- Job: pass half the belt tensioner's thrust into a grinder's motor seat, through a pivot beside the tensioning spindle.
- Datum: the pivot axis, which lies level and crosses the spindle's line.
- The spindle pushes a block 39 mm wide, centred on its line. The block's flank has an 8.1 mm hole, 8 deep. A bought M8 x 16 bolt with a 1.6 mm washer is the pivot.
- The part stands beside the block, its inner face 20 mm from the spindle's line.
- The seat is an upright steel plate whose front face lies 54 mm behind the axis.
- Two M10 motor bolts pass through that plate 23 mm from the spindle's line. One hole is centred 18 mm above the axis. The other is 142 mm below it, with a 20 mm washer and a nut in front.
- Load: 270 / 2 = 135 N, backward and 24.5 degrees upward.
- Grit and vibration; 400 a year.

Both motor bolts lie in this part's own plane, so they decide its outline. It is a flat profile, laser cut from 8 mm S235, welded by its rear edge to the seat and powder coated.

- **Lower edge:** it slopes from 39 mm below the pivot at the front to 109 mm below at the seat. That ends 23 mm above the lower bolt's washer and leaves room for a spanner on the nut.
- **Upper corner:** a 6 mm snipe brings the edge down to 10 mm above the axis at the plate. The upper M10 hole begins at 13 mm, so a square corner at 16 mm would run across it.
- **Weld edge:** 119 mm remain between the two.
- **Pivot:** the M8 thread is cut after welding, so heat can't shift it. With 8 mm of plate and the 0.5 mm gap, the bolt still reaches 5.9 mm into the block. The pressure is highest in the block's hole, at 135 / (8 x 5.9) = 2.9 MPa.

The part in OpenSCAD (millimetres):

```openscad
// Short cheek.

$fn = 96;

SEAT_Y = 234;
TILT_Y = 180;
TILT_Z = 224;
CHEEK_T = 8;
CHEEK_Y = 167;
CHEEK_TOP = 240;
SHORT_CHEEK_Z = [185, 115];
CHEEK_SNIPE = 6;  // clears the tip of a motor bolt
CHEEK_R = 2;
TILT_HOLE_D = 8;

// Drawn in (y, z), extrudes to the right.
module side(length) {
    rotate([90, 0, 90]) linear_extrude(length) children();
}

// A convex plate: the corners at CHEEK_Y are round, the heel and shoulders sharp.
module cheek(toe, heel, shoulder) {
    sharp = concat([[SEAT_Y, heel]], shoulder);

    side(CHEEK_T) difference() {
        translate([-TILT_Y, -TILT_Z]) hull() {
            offset(r = CHEEK_R) offset(delta = -CHEEK_R)
                polygon(concat([[CHEEK_Y, toe]], sharp, [[CHEEK_Y, CHEEK_TOP]]));
            polygon(sharp);
        }
        circle(d = TILT_HOLE_D);
    }
}

cheek(SHORT_CHEEK_Z[0], SHORT_CHEEK_Z[1],
      [[SEAT_Y, CHEEK_TOP - CHEEK_SNIPE], [SEAT_Y - CHEEK_SNIPE, CHEEK_TOP]]);
```
